Job: join the overload connector of an above-knee prosthesis to the tube fitting below, so that a clinic can tilt the leg and lock it. The datum is the root of the pyramid, on its axis; the pyramid points away from the connector.

Requirements:
- Standard pyramid: 10.5 mm high, 17.5 across its end, four flanks undercut at 14°, on a dome of 22 mm radius and 36 mm diameter.
- The mating receiver is 39 mm across. Its rim reaches 4 mm past the root toward the connector, and it tilts 7° each way.
- Four set screws press square on the flanks with 9.4 kN each.
- The connector has a flat face with four M6 threads, 11 deep, on a 36 mm square. There is room for 27 mm to each side of the axis and 26.3 mm ahead of it.
- Push-off bends the joint with 132 Nm.
- Sweat and rain; 200 a year.

The narrow root of the pyramid decides the material. Its flanks run out in a round relief of 3 mm radius, which leaves a neck 12.95 mm square. If the neck took all 132 Nm, 132,000 / 362 mm³ would be 365 MPa. The four screws also pull it with 4 × 9.4 × sin 14° = 9.1 kN, another 54 MPa. Titanium grade 5, at about 830 MPa yield, carries that, stands sweat and is light.

Pyramid and plate are one piece, so no joint lies between them. Dome and boss are turned; plate, holes and flanks are then milled.

The plate is 52 mm square and 5 thick, with 8 mm corners. Its holes are countersunk, because at 7° of tilt the receiver's rim comes within about 1 mm of the plate. The countersinks just clear the dome's edge.

The model, in CadQuery:

```python
"""Pyramid plate."""

import math
import cadquery as cq

FRONT = (0, -1, 0)
SIDES = (1, -1)
QUARTERS = (0, 90, 180, 270)


def sin(angle):
    return math.sin(math.radians(angle))


def cos(angle):
    return math.cos(math.radians(angle))


def tan(angle):
    return math.tan(math.radians(angle))


FOUR_HOLE = [(18 * a, 18 * b) for a in SIDES for b in SIDES]  # standard four-hole face: M6 on a 36 square
DOME_R, DOME_D, BOSS_D, BOSS_H, BOSS_AF, BOSS_FLANK = 22, 36, 19, 10.5, 17.5, 14
DOME_CENTRE = -math.sqrt(DOME_R**2 - (BOSS_D / 2) ** 2)
DOME_H = -DOME_CENTRE - math.sqrt(DOME_R**2 - (DOME_D / 2) ** 2)
ROOT_R, ROOT_Z = 3, 1  # each flank runs out in a round relief
ROOT_X = BOSS_AF / 2 - (BOSS_H - ROOT_Z) * tan(BOSS_FLANK) + ROOT_R / cos(BOSS_FLANK)
PYRAMID_PLATE_W, PYRAMID_PLATE_T, PYRAMID_PLATE_R = 52, 5, 8


def dome_height(r):
    return DOME_CENTRE + math.sqrt(DOME_R**2 - r * r)


def pyramid_top():
    middle = (DOME_D + BOSS_D) / 4
    return (
        cq.Workplane("XZ")
        .moveTo(0, -DOME_H)
        .lineTo(DOME_D / 2, -DOME_H)
        .threePointArc((middle, dome_height(middle)), (BOSS_D / 2, 0))
        .lineTo(BOSS_D / 2, BOSS_H - 0.6)
        .lineTo(BOSS_D / 2 - 0.6, BOSS_H)
        .lineTo(0, BOSS_H)
        .close()
        .revolve(360, (0, 0, 0), (0, 1, 0))
    )


def cut_flanks(body):
    slant = cq.Plane(origin=(ROOT_X, 0, ROOT_Z), xDir=(cos(BOSS_FLANK), 0, -sin(BOSS_FLANK)), normal=FRONT)
    relief = (
        cq.Workplane(slant)
        .moveTo(-ROOT_R, 2 * BOSS_H)
        .lineTo(-ROOT_R, 0)
        .threePointArc((0, -ROOT_R), (ROOT_R, 0))
        .lineTo(ROOT_R, 2 * BOSS_H)
        .close()
        .extrude(BOSS_D, both=True)
    )
    for a in QUARTERS:
        body = body.cut(relief.rotate((0, 0, 0), (0, 0, 1), a))
    return body


plate = (
    cq.Workplane("XY", origin=(0, 0, -DOME_H))
    .rect(PYRAMID_PLATE_W, PYRAMID_PLATE_W)
    .extrude(-PYRAMID_PLATE_T)
    .edges("|Z")
    .fillet(PYRAMID_PLATE_R)
    .faces(">Z")
    .workplane(origin=(0, 0, -DOME_H))
    .pushPoints(FOUR_HOLE)
    .cskHole(6.6, 13.44, 90)
)

result = cut_flanks(plate.union(pyramid_top()))
```
